A toy robot's side wall has plain holes for snap pins. This part, inside the left wall, must hold the pins and tie roof to base. Datum: floor, body centre; left is +x, face −y.
- Wall: outside at x 43 at z 28, leaning in 1° upward; 2.5 thick.
- Holes 4.9 across: y ±4 and ±12 at z 38 and 78; y 24 at z 46, 54, 62, 70. From outside, each pin needs 6.3 of bore, then room 6.2 across and 1.8 deep for its lip. No pin may reach the wiring.
- Locating hole in the wall: 8 across, y −3, z 56.
- Roof bosses for 2.2 mm screws: (30.4, ±22), ending at z 82.4.
- Base wells: (33.5, ±33.5), sockets 5.8 across with floor at z 27; 2.6 × 10 screws rise through a 2 mm floor.
- A face bracket's wing, at y −28.6, z 46 to 58, pushes back with 20 N.
- It enters from below, then moves 2.5 outward.
- 20,000 a year.

Twelve blind sockets, two lugs and two feet in one piece make this an ABS injection moulding, lying flat in its mould.

A plate 1.6 thick stands behind the wall. Sleeves 7.1 across bridge the space between them and carry each bore to its full 6.3. Behind the bores lie the lip pockets, closed at the back by 1.2 of plastic. The pockets open at the frame's edge, because a slide has to pull out of them; that is why the edge follows the rows of holes.

A hollow pilot, 7.9 across, enters the locating hole. It stands 2.2 into the wall, less than the 2.5 of sideways travel, so the frame can rise past the wall first.

The lugs under the roof are 2 thick, each between two gussets. The feet end in 5.3 mm spigots that drop into the wells' sockets, and the case screws bite 8 mm into them. The front edge stands at y −28.4, 0.2 behind the bracket's wing, and stops it.

CAD program (FreeCAD, mm):

```python
"""Left frame."""

import math
import FreeCAD as App
import Part
from FreeCAD import Vector

BODY = 86
SEAM = 28
ROOF = 94
DRAFT, FINE_DRAFT = 1, 0.5  # walls; bosses and ribs
SIDE_WALL = 2.5
RIB = 1.2
HALF = BODY / 2
LEAN, FINE_LEAN = (math.tan(math.radians(angle)) for angle in (DRAFT, FINE_DRAFT))
LEAD_IN = 0.3
PITCH = 8
PIN_HOLE_D, PIN_HOLE_Z, PIN_ROWS_APART, PIN_COLUMN_Y = 4.9, 58, 40, 24
PIN_BORE, LIP_ROOM = 6.3, (6.2, 1.8)  # a Technic pin's lip snaps out behind the bore, into a blind pocket (across, deep)
FRAME_THICK, FRAME_EDGE, SLEEVE_D = 1.6, 4.4, 7.1  # the edge stands this far beyond the middles of the sockets
FRAME_PILOT_D = 8
FRAME_PILOT_PLAY = 0.05
FRAME_HALF, FRAME_Z = PIN_COLUMN_Y + FRAME_EDGE, [PIN_HOLE_Z + s * (PIN_ROWS_APART / 2 + FRAME_EDGE) for s in (-1, 1)]
FRAME_SCREW_X, FRAME_SCREW_Y, FRAME_LUG, FRAME_GUSSET = 30.4, 22, (8, 2, 2.8), 4.5  # lug: wide, thick, its reach past the screw
FOOT_Z, FOOT_ARM_TOP = (30, 37), 42
EAR_Y = -3
EAR_Z = 56
SCREW = (2.2, 8, 1.8, 2.4, 4.5)
CASE_SCREW = (2.6, 10, 2.15, 2.9, 5.4)
TOWER_XY = 33.5
TOWER_TOP = SEAM
TOWER_SOCKET = 1
TOWER_SEAT = TOWER_TOP - TOWER_SOCKET
SIDES = (-1, 1)  # the robot's right, its left
PIN_STEPS = [(k - 1.5) * PITCH for k in range(4)]
PIN_ROWS = [(0, PIN_HOLE_Z + s * PIN_ROWS_APART / 2, 90 - s * 90) for s in SIDES] + [(PIN_COLUMN_Y, PIN_HOLE_Z, -90)]  # y, z, angle
PIN_HOLES = [(y, z + step) if angle % 180 else (y + step, z) for y, z, angle in PIN_ROWS for step in PIN_STEPS]
TOWERS = [(i * TOWER_XY, j * TOWER_XY) for i in SIDES for j in SIDES]
FRAME_SCREWS = [(i * FRAME_SCREW_X, j * FRAME_SCREW_Y) for i in SIDES for j in SIDES]


def wall_at(z):
    """How far the shell's sloping walls stand from its middle."""
    return HALF - (z - SEAM) * LEAN


def polygon(points):
    """A closed wire through the points."""
    return Part.makePolygon(points + points[:1])


def inset(points, by, normal):
    """The corners of a polygon, counterclockwise about the normal, after all its sides move inward."""
    corners = []
    for before, here, after in zip(points[-1:] + points[:-1], points, points[1:] + points[:1]):
        a = normal.cross((here - before).normalize())
        b = normal.cross((after - here).normalize())
        corners.append(here + (a + b) * (by / (1 + a.dot(b))))
    return corners


def slab(points, half):
    """A profile of x and z, extruded this far to both sides."""
    face = Part.Face(polygon([Vector(x, -half, z) for x, z in points]))
    return face.extrude(Vector(0, 2 * half, 0))


def posts(places, d, root, tip):
    """Drafted round posts, d across at the tip."""
    long = abs(tip - root)
    return [Part.makeCone(d / 2 + long * FINE_LEAN, d / 2, long, Vector(x, y, root), Vector(0, 0, tip - root)) for x, y in places]


def bores(places, d, mouth, end):
    """Upright drafted holes with a lead-in, d across at the mouth."""
    deep, way = abs(end - mouth), Vector(0, 0, end - mouth)
    holes = []
    for x, y in places:
        holes.append(Part.makeCone(d / 2, d / 2 - deep * FINE_LEAN, deep, Vector(x, y, mouth), way))
        holes.append(Part.makeCone(d / 2 + LEAD_IN, d / 2 - 0.1, LEAD_IN + 0.1, Vector(x, y, mouth), way))
    return holes


def block(x, y, wide, deep, root, tip, draft=FINE_DRAFT):
    """A drafted rib or notch, wide by deep at its tip."""
    more = 2 * abs(tip - root) * math.tan(math.radians(draft))
    ends = []
    for z, w, d in ((root, (wide + more) / 2, (deep + more) / 2), (tip, wide / 2, deep / 2)):
        ends.append(polygon([Vector(x - w, y - d, z), Vector(x + w, y - d, z), Vector(x + w, y + d, z), Vector(x - w, y + d, z)]))
    return Part.makeLoft(ends, True, True)


def placed(shape, placement):
    """A copy of the shape, moved to the placement."""
    return shape.transformed(placement.toMatrix())


def behind_wall(near, far):
    """All that lies between two depths behind the outside of the left wall."""
    return slab([(wall_at(z) - depth, z) for depth, z in ((near, 0), (near, ROOF), (far, ROOF), (far, 0))], BODY)


def side_plane(origin, lean=0):
    """A placement with x along the robot's y, y upward and z outward."""
    return App.Placement(origin, App.Rotation(Vector(0, 1, 0), Vector(-lean, 0, 1), Vector(1, 0, lean), "ZXY"))


def row_plane(y, z, angle):
    """Where the bores of a row of pin sockets end: x runs along the row, y toward the frame's edge, z outward."""
    lean = LEAN if angle % 180 else 0
    turn = App.Placement(Vector(0, 0, 0), App.Rotation(Vector(0, 0, 1), angle))
    return side_plane(Vector(wall_at(z) - PIN_BORE, y, z), lean) * turn


def lip_pockets(row):
    """The four pockets of a row in which the pins' lips snap out; they open at the frame's edge."""
    wide, deep = LIP_ROOM
    place = row_plane(*row) * App.Placement(Vector(0, 0, 0), App.Rotation(Vector(1, 0, 0), -90))
    return [placed(block(step, deep / 2, wide, deep - 0.05, FRAME_EDGE + 1, -wide / 2), place) for step in PIN_STEPS]


def pin_bores():
    """The bores of the twelve pin sockets in the left frame, each with a lead-in."""
    long = PIN_BORE - SIDE_WALL + 0.3
    pins = []
    for y, z in PIN_HOLES:
        mouth, way = Vector(wall_at(z) - SIDE_WALL + 0.1, y, z), Vector(-1, 0, 0)
        pins.append(Part.makeCone(PIN_HOLE_D / 2 + 0.03, PIN_HOLE_D / 2 - 0.01, long, mouth, way))
        pins.append(Part.makeCone(PIN_HOLE_D / 2 + LEAD_IN + 0.1, PIN_HOLE_D / 2 - 0.1, LEAD_IN + 0.2, mouth, way))
    return pins


def make_left_frame():
    """Lies against the inside of the side wall, and makes each hole there a blind Technic socket."""
    low, high = FRAME_Z
    foot_r, arm = CASE_SCREW[4] / 2, TOWER_XY + CASE_SCREW[4] / 2
    lug_wide, lug_thick, lug_past = FRAME_LUG
    feet, screws = TOWERS[2:], FRAME_SCREWS[2:]
    root, tip = wall_at(high) - PIN_BORE + 0.3, FRAME_SCREW_X - lug_past
    start = wall_at(high) - PIN_BORE - 0.1
    outward = Vector(1, 0, 0)
    upright = side_plane(Vector(0, 0, 0))

    sleeves = Part.makeCompound([
        Part.makeCone(SLEEVE_D / 2, SLEEVE_D / 2 - PIN_BORE * LEAN, PIN_BORE, Vector(start, y, z), outward)
        for y, z in PIN_HOLES
    ]).common(behind_wall(SIDE_WALL, PIN_BORE))

    blades = [
        placed(block(y + s * (lug_wide - RIB - 0.4) / 2, high, RIB - 0.1, 4 * FRAME_GUSSET, root, tip), upright)
        for _, y in screws for s in SIDES
    ]
    gussets = slab(
        [(tip + 1, high - lug_thick / 2), (root, high - lug_thick - FRAME_GUSSET), (root, high - lug_thick / 2)], FRAME_HALF
    ).common(Part.makeCompound(blades))

    foot_end = wall_at(FOOT_Z[0]) - PIN_BORE + 0.3
    foot_bosses = []
    for x, y in feet:
        z = FOOT_Z[0]
        left, right = Vector(x, y + foot_r, z), Vector(x, y - foot_r, z)
        arc = Part.Arc(left, Vector(x - foot_r, y, z), right).toShape()
        sides = Part.makePolygon([right, Vector(foot_end, y - foot_r, z), Vector(foot_end, y + foot_r, z), left])
        foot_bosses.append(Part.Face(Part.Wire([arc] + sides.Edges)).extrude(Vector(0, 0, FOOT_Z[1] - FOOT_Z[0])))
    slope = [(x, FOOT_Z[1] - 0.2 + (x - TOWER_XY) * LEAN) for x in (HALF, 0)]
    foot_bosses = Part.makeCompound(foot_bosses).common(slab([(0, 0), (HALF, 0)] + slope, BODY))

    ankle = TOWER_XY - CASE_SCREW[4]
    rim = [
        (ankle + FOOT_Z[0] - low, low), (ankle, FOOT_Z[0]), (arm, FOOT_Z[0]), (arm, FOOT_Z[1]),
        (FRAME_HALF, FOOT_ARM_TOP), (FRAME_HALF, high - 1), (FRAME_HALF - 1, high),
    ]
    outline = [Vector(start, y, z) for y, z in rim + [(-y, z) for y, z in reversed(rim)]]
    thick = 2 * FRAME_THICK
    far_outline = [p + outward * thick for p in inset(outline, thick * LEAN, outward)]
    frame = Part.makeLoft([polygon(outline), polygon(far_outline)], True, True)
    frame = frame.common(behind_wall(PIN_BORE - FRAME_THICK, PIN_BORE))

    # Pin sockets: sleeves on the wall's side, lip pockets and blind ends behind
    frame = frame.fuse(sleeves)
    frame = frame.fuse([
        placed(block(0, 0, 2 * (PIN_STEPS[-1] + FRAME_EDGE), 2 * FRAME_EDGE - 0.25, 0.2, -LIP_ROOM[1] - RIB, 2 * DRAFT), row_plane(*row))
        for row in PIN_ROWS
    ])
    frame = frame.cut(pin_bores() + [pocket for row in PIN_ROWS for pocket in lip_pockets(row)])

    # Hollow pilot
    pilot_r, pilot_long = FRAME_PILOT_D / 2 - FRAME_PILOT_PLAY, PIN_BORE - 0.3
    pilot_base = Vector(wall_at(EAR_Z) - PIN_BORE + 0.1, EAR_Y, EAR_Z)
    pilot = Part.makeCone(pilot_r + 0.05, pilot_r - 0.02, pilot_long - 0.1, pilot_base, outward)
    pilot = pilot.makeChamfer(0.5, [max(pilot.Edges, key=lambda e: e.CenterOfMass.x)])
    hollow = Part.makeCone(pilot_r - RIB, pilot_r - RIB - 0.1, pilot_long - RIB, pilot_base - outward * 0.2, outward)
    frame = frame.fuse(pilot).cut(hollow)

    # Lugs under the roof's bosses, each between two gussets
    frame = frame.fuse([placed(block(y, high - lug_thick / 2, lug_wide, lug_thick - 0.15, root, tip), upright) for _, y in screws])
    frame = frame.fuse(gussets)
    frame = frame.cut([Part.makeCylinder(SCREW[3] / 2, lug_thick, Vector(x, y, high - lug_thick)) for x, y in screws])

    # Feet, which stand in the sockets of the base's wells
    frame = frame.fuse(foot_bosses)
    frame = frame.fuse(posts(feet, CASE_SCREW[4] - 0.1, FOOT_Z[0], TOWER_SEAT))
    frame = frame.cut(bores(feet, CASE_SCREW[2], TOWER_SEAT, FOOT_Z[1]))
    return frame.removeSplitter()


result = make_left_frame()
Part.show(result)
```
